Inside a hollow lifting fork, a strut pushes on an 18 mm pin, and this part holds the pin to the fork. Taking the pin's axis as datum, the underside of the fork's 6 mm top plate is 15 above, and a cross rib, 16 deep under that plate, begins 45 towards the fork's tip. The strut is 12 thick and 28 deep, with its end rounded about the pin's axis; its middle plane lies 12.2 beside the part's own, and it needs 1 mm of air between them. It presses with up to 9 kN, mostly towards the tip and partly up, and never pulls under load. The pin lies in two of these parts, 70 apart, and carries such a strut outside each, so each part takes one strut's push. Eight sit in each robot, or 3,200 a year, and the pin must come out for repair.

Since the push goes towards the tip and up, the lug is drawn out that way. It is 63 long, welded along its upper edge to the top plate, and its front end stands against the rib over the rib's whole 16 mm. The rib then leads the force to the fork's sides, so the top plate isn't left to take it alone.

The strut passes 12.2 − 6 − 5 = 1.2 beside the lug, and its rounded end comes within 15 − 14 = 1 of the top plate, so a fillet weld there would foul it. On the strut's side the weld therefore runs only from the rib to 15 short of the pin's axis, which is 30 long; on the other side it runs the full 63.

The lower edge slopes from the bore to the rib. Around the 18 mm bore, 6 mm of steel remain above, where the top plate backs it, and 8 below.

10 mm of S355, less the chamfer on each face, gives a bearing pressure of 9,000 / (18 × 9) = 56 MPa, with the pin at rest in it.

It is laser-cut, and the bore is reamed only after welding, in line through the fork, because welding would pull a finished bore out of line. Chamfers of 0.5 on both faces guide the pin in.

The part in FreeCAD (millimetres):

```python
"""Link lug. A leg's link pin lies in two of these. They end on a rib, which leads their load into the fork's sides."""

import FreeCAD as App
import Part
from FreeCAD import Vector

FORK_Z = 85
FORK_T = 6
FORK_Z1 = FORK_Z - FORK_T
SCREW_Z = 52
KNEE_DROP = 13
LINK_RISE = 25
LUG_T = 10
LUG_L = 45
FORK_RIB_H = 16
PIN_D = 18
KNEE_Z = SCREW_Z - KNEE_DROP
LUG_Z = KNEE_Z + LINK_RISE
LEAD_IN = 0.5
X = Vector(1, 0, 0)


def lead_in(d, point, way):
    """The chamfer at a bore's mouth."""
    return Part.makeCone(d / 2 + LEAD_IN, d / 2, LEAD_IN, point, way)


top = FORK_Z1 - LUG_Z
outline = [(-LUG_L, top), (-LUG_L, top - FORK_RIB_H), (-8, -top - 2), (8, -top - 2), (18, -6), (18, top)]
points = [Vector(-LUG_T / 2, y, z) for y, z in outline]
lug = Part.Face(Part.makePolygon(points + points[:1])).extrude(X * LUG_T)
lug = lug.cut(Part.makeCylinder(PIN_D / 2, LUG_T + 2, Vector(-LUG_T / 2 - 1, 0, 0), X))
for s in (1, -1):
    lug = lug.cut(lead_in(PIN_D, Vector(s * LUG_T / 2, 0, 0), X * -s))

result = lug
Part.show(result)
```
